The plastic collar round a robot's turning neck comes in a front and a rear half. It needs a carrier that turns with the head. Datum: the neck's vertical axis, X forward, height zero on the turntable's top face.

- Below: turntable 56 across, with a 26 mm spigot rising through the part and four M4 threads on a 44 mm circle at 45°.
- Above: a steel bracket under the same screws, reaching out to x ±29. At y 0, from height 20 up, the heads of its own screws stand out to x ±31.2.
- Collar: a groove from height −0.05 to 2.55, its floor at radius 59 and its mouth at 54.5. The groove ends on webs at y ±43.1, and the collar must not turn on the part.
- Underneath, at radius 42 and 40° to the left of straight ahead, sits a fixed clutch nut, 16 across flats. The head turns 60° each way. A socket must reach it from above in some head position.

A child's push puts 90 N on the rim. Indoors; 1,000 a year.

The groove takes a rim 2.5 mm thick, and that sets the sheet: S355, laser-cut and left flat.

The rim has a radius of 58.9 mm, 0.1 mm short of the groove's floor, so both collar halves close round it and are held up and down. Two straight sides at y ±43 meet the collar's webs and turn it with the head.

A 26.2 mm centre hole fits over the spigot, and four 4.2 mm holes pass the M4 screws, so the plate needs no fixings of its own.

Two 24 mm windows at x ±42 let a thin-walled socket down to the clutch nut: with the head turned 40° to the left, the front one lies over it. The rear one never gets there, but lets the plate go on either way round. They begin at x 30, 1 mm outside the bracket, but the bracket's screw heads stand 1.2 mm over them, so the socket may be at most 2 × (42 − 31.2) = 21.6 mm across.

With 90 N at the rim, the section through two screws, 15.6 mm out, sees at most 90 × 43.3 = 3.9 N m over 77.6 mm net of holes, about 48 MPa. The strip left between a window and the rim is only 4.9 mm wide. With all 90 N on its middle, as a beam over the window's 24 mm, it sees at most 90 × 24 / 4 = 540 N mm, about 106 MPa, still well under the steel's 355 MPa.

CAD program (OpenSCAD, mm):

```openscad
// Collar plate. Centred on the spindle under the yoke's feet; the collar's halves close round its rim. A socket reaches the pan clutch's nut through a window.
//
// Z is counted from the floor under the robot: the turntable's top face, height zero in the brief, lies at z 618.

$fn = 192;

NECK_D = 124;
// the plate that carries the collar: radius, half width over its flats, windows
COLLAR_PLATE_R = 58.9;
COLLAR_FLAT = 43;
COLLAR_WINDOW = 24;
PLATE = 2.5;
MODULE = 1;
PINION_TEETH = 21;
GEAR_TEETH = 63;
CENTRES = MODULE * (PINION_TEETH + GEAR_TEETH) / 2;
YOKE_CIRCLE = 44;
TABLE_TOP = 618;
SPIGOT_D = 26;

module yoke_foot_holes() {
    circle(d = SPIGOT_D + 0.2);
    for (a = [45 : 90 : 315])
        rotate(a) translate([YOKE_CIRCLE / 2, 0]) circle(d = 4.2);
}

module disc() {
    linear_extrude(PLATE)
        difference() {
            intersection() {
                circle(COLLAR_PLATE_R);
                square([NECK_D, 2 * COLLAR_FLAT], center = true);
            }
            yoke_foot_holes();
            for (u = [-CENTRES, CENTRES])
                translate([u, 0]) circle(d = COLLAR_WINDOW);
        }
}

translate([0, 0, TABLE_TOP]) disc();
```
